- Clamps a faucet under a basin; the plumber spins it up by hand, then finishes with a screwdriver.
- Runs on a brass shank, M32 x 1.5. Datum: the shank's axis.
- Above it lies a steel washer, Ø51/32.5 mm, covering a Ø35 mm hole in the deck.
- Two M5 x 16 screws, 22 mm either side of the axis, pass up through the nut and push on the washer, with about 2 mm between nut and washer.
- Clamp force: at least 1 kN, shared by the screws.
- Height available on the shank, below the washer: 10 mm under the thickest deck, 41 mm.
- Damp cupboard, decades without care, and it must still come undone.
- 60,000 a year.

The nut is a ring with two ears, a flat shape that forges well. Hot-forged brass CW617N does not rust onto the shank, and at 60,000 a year it saves cutting the ears from solid.

The ring is 42 mm across and 7 mm high, which leaves 5 mm outside the thread. The ears are 12 mm across and give the fingers a hold. Each has 3.5 mm of metal round its M5 thread, and the full 7 mm of height gives that thread almost nine turns for its 0.5 kN.

A low hexagon underneath, 36 mm across flats where the jaws grip, is meant for an adjustable spanner if the nut has seized. Its corners have 5 mm radius, which leaves 15.6 mm of each flat and takes about 30 N·m. Corners of 14 mm radius leave only 5 mm of flat, and the brass there, yielding near 200 MPa, crushes at about 3 N·m, hardly more than fingers give on the ears. The hexagon starts at the parting, where it is 37 mm across flats, so that its corners fill out the ring's rounded edge and draw from the die; started at the ring's underside, they overhang that edge by up to 0.8 mm.

The hexagon brings the height to 9.5 mm, about six turns on the shank. Under a 41 mm deck the 2 mm gap leaves the nut 8 mm of shank, 1 mm of it chamfer; that is still over four turns, ample for 1 kN.

The sides have 5° of draft from a parting at mid-height. The bore and both ear holes are drilled and tapped after forging.

The part in OpenSCAD (millimetres):

```openscad
// Ring nut.

$fn = 96;

SHANK_D = 32;
RING_D = 42;
RING_H = 7;
EAR_D = 12;
EAR_X = 22;
RING_AF = 37;
RING_HEX_H = 2.5;
FORGE_DRAFT = 5;
CLAMP_D = 5;

FORGE_FILLET = 1;
HEX_FILLET = 5;
eps = 0.01;

// upper half of a drafted disc of diameter d at the parting, its top edge rounded
module forged_disc(d) {
    fillet_z = RING_H / 2 - FORGE_FILLET;
    fillet_x = d / 2 - fillet_z * tan(FORGE_DRAFT) - FORGE_FILLET / cos(FORGE_DRAFT);
    steps = 12;
    rotate_extrude()
        polygon(concat(
            [[0, 0], [d / 2, 0]],
            [for (i = [0 : steps])
                let (a = FORGE_DRAFT + (90 - FORGE_DRAFT) * i / steps)
                [fillet_x + FORGE_FILLET * cos(a), fillet_z + FORGE_FILLET * sin(a)]],
            [[0, RING_H / 2]]
        ));
}

module ring_nut_forging() {
    // a ring drawn out to two ears
    hull()
        for (side = [0, 1])
            mirror([0, 0, side]) {
                forged_disc(RING_D);
                for (x = [-EAR_X, EAR_X])
                    translate([x, 0, 0])
                        forged_disc(EAR_D);
            }

    corner_r = RING_AF / 2 / cos(30);
    hex_h = RING_H / 2 + RING_HEX_H;
    // from the parting, so that its corners draw from the die
    hull()
        for (a = [30 : 60 : 330])
            rotate([0, 0, a])
                translate([corner_r - HEX_FILLET / cos(30), 0, -hex_h])
                    cylinder(
                        h = hex_h,
                        r1 = HEX_FILLET - hex_h * tan(FORGE_DRAFT),
                        r2 = HEX_FILLET
                    );
}

module hole(d) {
    translate([0, 0, -RING_H / 2 - RING_HEX_H - eps])
        cylinder(h = RING_H + RING_HEX_H + 2 * eps, d = d);
}

module nut() {
    difference() {
        ring_nut_forging();
        hole(SHANK_D);
        for (x = [-EAR_X, EAR_X])
            translate([x, 0, 0])
                hole(CLAMP_D);
    }
}

nut();
```
